This is the middle of a servo motor's frame: it holds the wound stator, joins the two end shields and sheds heat. Datum: front face and shaft axis, z to the rear.

- Stator: steel, 122.09 mm across, from z = 18 to 114; 30 N m peak; about 230 W of copper loss when hot.
- Front shield: spigot 121.92 x 6. Rear shield: spigot 119.92 x 6, seated at z = 137.
- Both shields: M5 screws at (35, 59) and every 90 degrees from there, entering 11.5 mm.
- On top, a 41 x 40 connector block on a flat gasket 64 mm from the axis, centred at z = 115; M3 screws with a sealing patch on the thread, on a 30 mm square, entering 3.5 to 4.2 mm. Its leads pass a 20 x 10 collar at z = 125.
- The machine's M8 screws, heads 13 mm across, stand 51.3 mm from both centre lines and need tool access from behind.
- Outside within 130 mm square; coolant spray; air at 40 °C.
- 10,000 a year.

One section can serve the whole length, and 10,000 a year pay for an extrusion die, so this is 6063-T6, sawn, bored and tapped.

The stator seat is 122 mm, 0.09 mm tight, and ends at a shoulder where the bore drops to 120 mm. Aluminium outgrows steel by 0.0013 mm/K here, so the grip fades some 67 K above room temperature. A relief 48 mm long and 0.1 mm deep between two lands therefore takes retaining compound.

Grooves 3.1 mm wide add cooling surface. They are up to 9 mm deep, following the bore, and leave at least 2.2 mm of wall; beside the M5 threads they stay 1 mm deep.

The corners are cut back to a face 64.6 mm from the axis. The M8 screws stand at 72.5 mm, so 7.9 mm is left for a head of 6.5 mm radius.

The gasket's seat is milled flat, 46.8 x 41 mm. Its M3 holes open into the bore, so the patches on the screws' threads must keep the coolant out. The lead opening lies behind the stack.

The model, in CadQuery:

```python
"""Housing."""

import math
import cadquery as cq

FLANGE_T = 14
TIE_PLACE = (35, 59)
TIE_D = 5
TIE_THREAD = 14
HOUSING_L, HOUSING_HALF, RECESS, RECESS_FLAT = 137, 64.5, 42, 49.3
GROOVE_W, GROOVE_FIRST, GROOVE_PITCH, GROOVES = 3.1, 4.6, 4.7, 8
GROOVE_ROOT_R, GROOVE_LEAST, GROOVE_MOST = 64, 1, 9
FLUTE_W, FLUTE_DEPTH, FLUTE_FIRST, FLUTE_PITCH, FLUTES = 2.3, 0.8, 52.5, 4.1, 3
PROFILE_R, PAD_DEPTH = 0.4, 0.5
STATOR_D, REAR_BORE, BORE_LEAD = 122, 120, 0.8
LEAD_SLOT = (20, 10)
LEAD_SLOT_AT = 139
BLOCK = (41, 40, 23)
BLOCK_AT = 129
SOCKET_PITCH = 30
CORE_AT = 32
CORE_L = 96
BOND_L, BOND_DEPTH, BOND_RAMP = 48, 0.1, 2


def turned(point, angle):
    c, s = math.cos(math.radians(angle)), math.sin(math.radians(angle))
    return (point[0] * c - point[1] * s, point[0] * s + point[1] * c, *point[2:])


def corner_arcs(points):
    """Each corner (x, y) or (x, y, radius) of a closed outline as the points (start,) or (start, middle, end)."""
    corners = []
    for before, here, after in zip([points[-1], *points], points, [*points[1:], points[0]]):
        p = cq.Vector(*here[:2])
        if len(here) < 3 or not here[2]:
            corners.append((p.toTuple(),))
            continue
        a, b = (cq.Vector(*before[:2]) - p).normalized(), (cq.Vector(*after[:2]) - p).normalized()
        half = a.getAngle(b) / 2
        reach = here[2] / math.tan(half)
        arc = (p + a * reach, p + (a + b).normalized() * (here[2] / math.sin(half) - here[2]), p + b * reach)
        corners.append(tuple(v.toTuple() for v in arc))
    return corners


def outline(points):
    """A sketch of one closed outline, whose corners may carry a radius."""
    corners = corner_arcs(points)
    sketch = cq.Workplane("XY").moveTo(*corners[-1][-1][:2])
    for start, *arc in corners:
        sketch = sketch.lineTo(*start[:2])
        if arc:
            sketch = sketch.threePointArc(*arc)
    return sketch.close()


TIES = [turned(TIE_PLACE, 90 * k) for k in range(4)]
SOCKET_SCREWS = [(x * SOCKET_PITCH / 2, y * SOCKET_PITCH / 2) for x, y in ((1, -1), (1, 1), (-1, 1), (-1, -1))]


def housing_outline():
    """The extruded section: four finned sides and four recessed corners. The grooves are shallow beside each screw and under the block."""
    points = []
    for side in range(4):  # side 0 is the top; each is drawn from right to left
        row = [(RECESS, RECESS_FLAT, PROFILE_R)]
        flutes = []
        for k in range(FLUTES):
            a, b = (FLUTE_FIRST + k * FLUTE_PITCH + s * FLUTE_W / 2 for s in (-1, 1))
            flutes += [(RECESS, a, 0.3), (RECESS - FLUTE_DEPTH, a, 0.3), (RECESS - FLUTE_DEPTH, b, 0.3), (RECESS, b, 0.3)]
        row += [*flutes, (RECESS, HOUSING_HALF, PROFILE_R)]
        for u in sorted((s * (GROOVE_FIRST + k * GROOVE_PITCH) for s in (-1, 1) for k in range(GROOVES)), reverse=True):
            depth = min(max(round(HOUSING_HALF - math.sqrt(GROOVE_ROOT_R**2 - u**2), 1), GROOVE_LEAST), GROOVE_MOST)
            if u > TIE_PLACE[0] - TIE_D:
                depth = GROOVE_LEAST
            if side == 0 and abs(u) < BLOCK[0] / 2:
                depth = PAD_DEPTH if abs(u) > 2.5 * GROOVE_PITCH else 0
            if depth:
                r = min(PROFILE_R, 0.4 * depth)
                row += [(u + GROOVE_W / 2, HOUSING_HALF, r), (u + GROOVE_W / 2, HOUSING_HALF - depth, r), (u - GROOVE_W / 2, HOUSING_HALF - depth, r), (u - GROOVE_W / 2, HOUSING_HALF, r)]
        row += [(-RECESS, HOUSING_HALF, PROFILE_R), *[(-x, y, r) for x, y, r in flutes[::-1]], (-RECESS, RECESS_FLAT, PROFILE_R)]
        points += [turned(p, 90 * side) for p in row]
    return points


STATOR_SEAT_L = CORE_AT + CORE_L - FLANGE_T
BOND_FROM = STATOR_SEAT_L - (CORE_L + BOND_L) / 2
STATOR_SEAT = [(STATOR_D / 2, 1.5 * BORE_LEAD), (STATOR_D / 2, BOND_FROM - BOND_RAMP), (STATOR_D / 2 + BOND_DEPTH, BOND_FROM),
               (STATOR_D / 2 + BOND_DEPTH, BOND_FROM + BOND_L), (STATOR_D / 2, BOND_FROM + BOND_L + BOND_RAMP), (STATOR_D / 2, STATOR_SEAT_L)]
HOUSING_BORE = [(STATOR_D / 2 + BORE_LEAD / 2, 0), *STATOR_SEAT, (REAR_BORE / 2, STATOR_SEAT_L),
                (REAR_BORE / 2, HOUSING_L - 1.5 * BORE_LEAD), (REAR_BORE / 2 + BORE_LEAD / 2, HOUSING_L)]
PAD_Y = HOUSING_HALF - PAD_DEPTH
PAD_W, PAD_L, PAD_R = 2 * (GROOVE_FIRST + 4 * GROOVE_PITCH), BLOCK[1] + 1, 4

pad = cq.Plane(origin=(0, PAD_Y, BLOCK_AT - FLANGE_T), xDir=(1, 0, 0), normal=(0, 1, 0))

bore = (
    cq.Workplane("XZ")
    .polyline([(0, 0), *HOUSING_BORE, (0, HOUSING_L)])
    .close()
    .revolve(360, (0, 0), (0, 1))
)
threads = cq.Workplane("XY").pushPoints(TIES).circle(TIE_D / 2).extrude(TIE_THREAD)  # M5
drills = cq.Workplane("XY").pushPoints(TIES).circle(2.1).extrude(TIE_THREAD + 3)
tie_holes = threads.union(drills)
# seat of the block's gasket
seat = cq.Workplane(pad).rect(PAD_W, PAD_L).extrude(1).edges("|Y").fillet(PAD_R)
openings = (
    cq.Workplane(pad)
    .pushPoints([(0, BLOCK_AT - LEAD_SLOT_AT)])
    .slot2D(*LEAD_SLOT)
    .pushPoints(SOCKET_SCREWS)
    .circle(1.5)  # M3
    .extrude(-10)
)

result = (
    outline(housing_outline())
    .extrude(HOUSING_L)
    .cut(bore)
    .cut(tie_holes)
    .cut(tie_holes.mirror("XY", (0, 0, HOUSING_L / 2)))
    .cut(seat)
    .cut(openings)
)
```
